Datum: the outer face of a bearing pair in a robot's elbow, z outward along the pinion (mm).
- Job: hold the pair's outer rings against the pinion's thrust, 2.7 kN at the peak, keep the gear grease in, and carry the motor that turns the pinion.
- Bearing: outer ring 37 across, at z 0.
- Housing: 50 bore round the ring, boss face at z 2.75, four M4 threads on 60 at 0°. A wall of 100.5 bore surrounds it all.
- Pinion nut: 28 across, from z 0 to 7.5, turning at up to 4,700 rpm; it is the track for a lip seal 28 × 38 × 5.
- Motor: face at z 13, pilot 70 × 2.4, four M5 screws on 90 at 45°, 2.1 kg.
- 4,000 a year.

One turned piece keeps bearing, seal and motor on the same axis. I choose C45, since the motor's threads lie close to the rim.

- A spigot of 49.96 mm enters the housing and presses the outer ring. The flange starts at z 3, so 0.25 mm stays open over the boss and the screws' force reaches the bearing. Liquid gasket on the boss fills that gap and keeps the grease in.
- Four M4 of class 12.9 give roughly 25 kN, against 2.7 kN of thrust.
- The bore is 32 mm, which clears the nut by 2 mm all round and still backs the 37 mm ring. Behind it comes the 38 mm seal seat.
- The M4 heads sit under the motor. They end at z 10 in the 70 mm recess, and the motor's pilot ends at 10.6.
- The flange is 98 mm across. That leaves 1.5 mm outside the M5 threads and 1.25 mm to the wall.

The model, in build123d:

```python
"""Pinion cap. z runs outward as in the brief, but the bearing's outer face, the brief's z 0, lies at z 75 here."""

import math
from collections import namedtuple
from build123d import *

Flat = namedtuple("Flat", "name way level corners above fit", defaults=(False,))  # fit: its walls take a finish pass
Seat = namedtuple("Seat", "name way level at d depth above cored fit hub", defaults=(0, 0, False, 0))  # hub: what stays in the middle of a ring groove
Holes = namedtuple("Holes", "name way level points d depth kind spot above", defaults=("drill", 0, 0))
Back = namedtuple("Back", "name way level at d above")  # a round face on the far side of a bore, cut through that bore
Thread = namedtuple("Thread", "pitch clear spot head key")  # ISO 261, ISO 273 medium, ISO 4762
METRIC = {3: Thread(0.5, 3.4, 6.5, 5.5, 2.5), 4: Thread(0.7, 4.5, 8, 7, 3), 5: Thread(0.8, 5.5, 10, 8.5, 4), 6: Thread(1, 6.6, 11, 10, 5),
          8: Thread(1.25, 9, 15, 13, 6), 10: Thread(1.5, 11, 18, 16, 8), 16: Thread(2, 18, 32, 24, 14),
          20: Thread(1.5, 20.5, 0, 0, 0), 32: Thread(1.5, 32.5, 0, 0, 0)}  # fine threads: pinion nut, cable glands
LEAD_IN = 0.5
DRILL_POINT = 140
PLAY = 0.04
CENTRE = (0, 0)


def polar(r, angle, at=CENTRE):
    return at[0] + r * math.cos(math.radians(angle)), at[1] + r * math.sin(math.radians(angle))


def circle(d, count, start=0, at=CENTRE):
    return [polar(d / 2, start + 360 * k / count, at) for k in range(count)]


def oblong(u0, u1, v0, v1, r=0):
    return [(u0, v0, r), (u1, v0, r), (u1, v1, r), (u0, v1, r)]


def turns(corners):
    """Each corner with its radius, the ways in and out, and the angle that it turns through (left is positive)."""
    for before, here, after in zip(corners[-1:] + corners[:-1], corners, corners[1:] + corners[:1]):
        p = Vector(*here[:2])
        a, b = (p - Vector(*before[:2])).normalized(), (Vector(*after[:2]) - p).normalized()
        yield p, (here[2] if len(here) > 2 else 0), a, b, math.atan2(a.cross(b).Z, a.dot(b))


def grown(corners, by, least=1):
    """The outline that lies so far outside this one."""
    hand = math.copysign(1, sum(t[4] for t in turns(corners)))
    out = []
    for p, r, a, b, turn in turns(corners):
        q = p + Vector(a.Y + b.Y, -a.X - b.X) * (hand * by / (1 + a.dot(b)))
        out.append((q.X, q.Y, r and max(r + by * math.copysign(1, turn * hand), least)))
    return out


def tapped(name, way, level, points, size, depth, spot=0, above=0):
    return Holes(name, way, level, points, size, depth, "tap", spot, above)


def cleared(name, way, level, points, size, depth, under=0):
    return Holes(name, way, level, points, METRIC[size].clear, depth + 1, "drill", METRIC[size].spot * bool(under), under)


Servo = namedtuple("Servo", "side length pilot circle screw shaft reach key key_long plug_side")
ROLL_MOTOR = Servo(80, 98, 70, 90, 5, 11, 25, 4, 14, -1)  # of the flat kind
ROLL_MOTOR_LEVEL = -88
PINION_SEAL = (28, 38, 5)
PINION_PAIR = (57, 66, 75)
PINION_CAP_D = 98
PINION_CAP_PILOT = 50
PINION_CAP_FACE = 78
PINION_CAP_SCREWS = circle(60, 4)
PINION_CAP = ([(PINION_CAP_PILOT - PLAY, PINION_PAIR[2], PINION_CAP_FACE), (PINION_CAP_D, PINION_CAP_FACE, -ROLL_MOTOR_LEVEL)],
              [(32, PINION_PAIR[2], 77), (PINION_SEAL[1], 77, 83), (ROLL_MOTOR.pilot, 83, -ROLL_MOTOR_LEVEL)])
PINION_CAP_CUTS = [cleared("screws", "+Z", 81, PINION_CAP_SCREWS, 4, 4, 4), tapped("motor screws", "+Z", -ROLL_MOTOR_LEVEL, circle(ROLL_MOTOR.circle, 4, 45), 5, 12)]


def spot(way, level, at=CENTRE):
    u, v = at[:2]
    return Vector({"X": (level, u, v), "Y": (u, level, v), "Z": (u, v, level)}[way[-1]])


def outline(corners, lay=lambda u, v: Vector(u, v)):
    """A closed wire of straights and corner arcs."""
    bends = []
    for p, r, a, b, turn in turns(corners):
        leg, rise = r * math.tan(abs(turn) / 2), r * (1 / math.cos(turn / 2) - 1)
        bends.append([lay(q.X, q.Y) for q in ([p - a * leg, p + (b - a).normalized() * rise, p + b * leg] if r else [p])])
    edges = []
    for here, after in zip(bends, bends[1:] + bends[:1]):
        if len(here) > 1:
            edges.append(Edge.make_three_point_arc(*here))
        edges.append(Edge.make_line(here[-1], after[0]))
    return Wire(edges)


def rim(axis, level, corners):
    return outline(corners, lambda u, v: spot(axis, level, (u, v)))


def slab(axis, corners, start, end, draft=0, edge=0):
    """An outline drawn along an axis; it narrows by draft toward its end, whose edge is rounded."""
    if draft:
        solid = Solid.make_loft([rim(axis, start, corners), rim(axis, end, grown(corners, -abs(end - start) * math.tan(math.radians(draft))))], True)
    else:
        solid = Solid.extrude(Face(rim(axis, start, corners)), spot(axis, end - start))
    return solid.fillet(edge, [e for e in solid.edges() if abs(e.center().dot(spot(axis, 1)) - end) < 1e-4]) if edge else solid


def spun(axis, profile, at=CENTRE):
    """A profile of (radius, level, corner radius) turned about an axis."""
    face = Face(outline(profile, lambda r, level: spot(axis, level, polar(r, 90, at))))
    return Solid.revolve(face, 360, Axis(spot(axis, 0, at), spot(axis, 1)))


def drum(axis, d, start, end, at=CENTRE, draft=0, edge=0):
    return spun(axis, [(0, start), (d / 2, start), (d / 2 - abs(end - start) * math.tan(math.radians(draft)), end, edge), (0, end)], at)


def stepped(steps, out, lead=LEAD_IN):
    """The line of a turned outside (out = 1) or bore (-1), with a lead-in on each edge that stands out."""
    line = []
    for k, (d, start, end) in enumerate(steps):
        free = [not 0 <= j < len(steps) or out * (d - steps[j][0]) > 0 for j in (k - 1, k + 1)]
        line += [(d / 2 - out * lead, start), (d / 2, start + lead)] if free[0] else [(d / 2, start)]
        line += [(d / 2, end - lead), (d / 2 - out * lead, end)] if free[1] else [(d / 2, end)]
    return line


def half_section(outside, inside):
    bore = stepped(inside, -1) if inside else [(0, outside[0][1]), (0, outside[-1][2])]
    return Face(rim("Y", 0, stepped(outside, 1) + bore[::-1]))


def drilled(holes):
    """The drill for these holes, and how deep its full diameter goes."""
    if holes.kind == "tap":
        return round(holes.d - METRIC[holes.d].pitch + 0.01, 1), holes.depth + 3 * METRIC[holes.d].pitch
    return (round(holes.d - (0.2 if holes.d < 13 else 0.5), 1), holes.depth + 1) if holes.kind == "ream" else (holes.d, holes.depth)


def swept(cut):
    """What one machined feature takes away."""
    out = 1 if cut.way[0] == "+" else -1
    if isinstance(cut, Flat):
        return [slab(cut.way, cut.corners, cut.level, cut.level + out * cut.above)]
    if isinstance(cut, Back):
        return [drum(cut.way, cut.d, cut.level, cut.level - out * cut.above, cut.at)]
    r = cut.d / 2
    if isinstance(cut, Seat):
        mouth = [(r + LEAD_IN, cut.above)] * bool(cut.above) + [(r + LEAD_IN, 0), (r, -LEAD_IN)] if cut.fit else [(r, cut.above)]
        profile, points = [(cut.hub / 2, cut.above), *mouth, (r, -cut.depth), (cut.hub / 2, -cut.depth)], [cut.at]
    elif not cut.d:
        profile, points = oblong(0, cut.spot / 2, 0, cut.above), cut.points
    else:
        d, deep = drilled(cut)
        mouth = [(cut.spot / 2, cut.above), (cut.spot / 2, 0), (r, 0)] if cut.spot else [(r, cut.above)]
        step = [(r, -cut.depth), (d / 2, -cut.depth)] if d < cut.d else []
        profile, points = [(0, cut.above), *mouth, *step, (d / 2, -deep), (0, -deep - d / 2 / math.tan(math.radians(DRILL_POINT / 2)))], cut.points
    return [spun(cut.way, [(radius, cut.level + out * h) for radius, h, *_ in profile], at) for at in points]


def machine(cuts):
    """Cuts the listed faces, seats and holes from the piece that is being built."""
    for cut in cuts:
        add(swept(cut), mode=Mode.SUBTRACT, clean=False)


profile = PINION_CAP
cuts = PINION_CAP_CUTS

with BuildPart() as piece:
    revolve(half_section(*profile), Axis.Z)
    machine(cuts)

result = piece.part
```
